A clear polycarbonate window sits on top of a valve actuator, over a turning dial, and something has to clamp it down evenly on its rubber gasket. The same piece should carry the fixed mark against which the dial is read.

The window is a flat rim 66 mm across and 2 mm thick, with a dome that starts at 45 mm. Screws are M3 with 5.7 mm button heads, four on a 56 mm circle at 45 degrees, into threads below. The mark belongs at -90 degrees, which is the actuator's front.

It is hosed down, touched by hands and seen by everyone who walks past; the mark must not wear or wash off. Quantity: 3,000 a year.

Screw heads straight on polycarbonate would press at four points and could crack it. A stiff flat ring spreads the load over the rim, so I cut one by laser from 2 mm stainless 304, which needs no paint in the wet, and polish it.

It is 66 mm outside, like the window, and 46 mm inside, which clears the dome by 0.5 mm all round. That makes a band 10 mm wide with the screw circle in its middle, so the 5.7 mm heads sit fully on metal. The holes are 3.4 mm.

The index is a line engraved by the same laser, 0.15 mm wide and 0.3 mm deep, from 24.5 to 31 mm out at the front. Cut into the steel, it can't peel or wash away, and it falls between two screws where nothing covers it.

The part in build123d (millimetres):

```python
"""Bezel."""

from math import cos, radians, sin
from build123d import *

CUT = Mode.SUBTRACT
CLEAR = {2: 2.4, 3: 3.4, 4: 4.5, 5: 5.5, 6: 6.6, 8: 9}
CENTRE = [(0, 0)]


def polar(r, angle, x=0):
    return (x + r * cos(radians(angle)), r * sin(radians(angle)))


def bolt_circle(d, count, start=0, x=0):
    return [polar(d / 2, start + 360 * k / count, x) for k in range(count)]


BEZEL_D = 66
BEZEL_T = 2
SIGHT_D = 46
BEZEL_SCREWS = bolt_circle(56, 4, 45)
TICK_W = 0.15
TICK_DEEP = 0.3
INDEX_TICK = [(-90, 24.5, 31)]


def level(z, x=0, y=0):
    return Plane((x, y, z), (1, 0, 0), (0, 0, 1))


def rounds(plane, places, d, length, mode=Mode.ADD):
    with BuildSketch(plane) as circles:
        with Locations(*places):
            Circle(d / 2)
    extrude(circles.sketch, length, mode=mode)


def holes(plane, places, d, depth):
    rounds(plane, places, d, -depth, CUT)


def make_ring(bore, d, length):
    with BuildPart() as ring:
        rounds(Plane.XY, CENTRE, d, length)
        holes(level(length), CENTRE, bore, length)
    return ring.part


def engrave(z, ticks):
    with BuildSketch(level(z)) as lines:
        for angle, start, end in ticks:
            with PolarLocations((start + end) / 2, 1, angle):
                Rectangle(end - start, TICK_W)
    extrude(lines.sketch, -TICK_DEEP, mode=CUT)


def sight_ring(thick):
    with BuildPart() as ring:
        add(make_ring(SIGHT_D, BEZEL_D, thick))
        holes(level(thick), BEZEL_SCREWS, CLEAR[3], thick)
    return ring.part


with BuildPart() as bezel:
    add(sight_ring(BEZEL_T))
    engrave(BEZEL_T, INDEX_TICK)

result = bezel.part
```
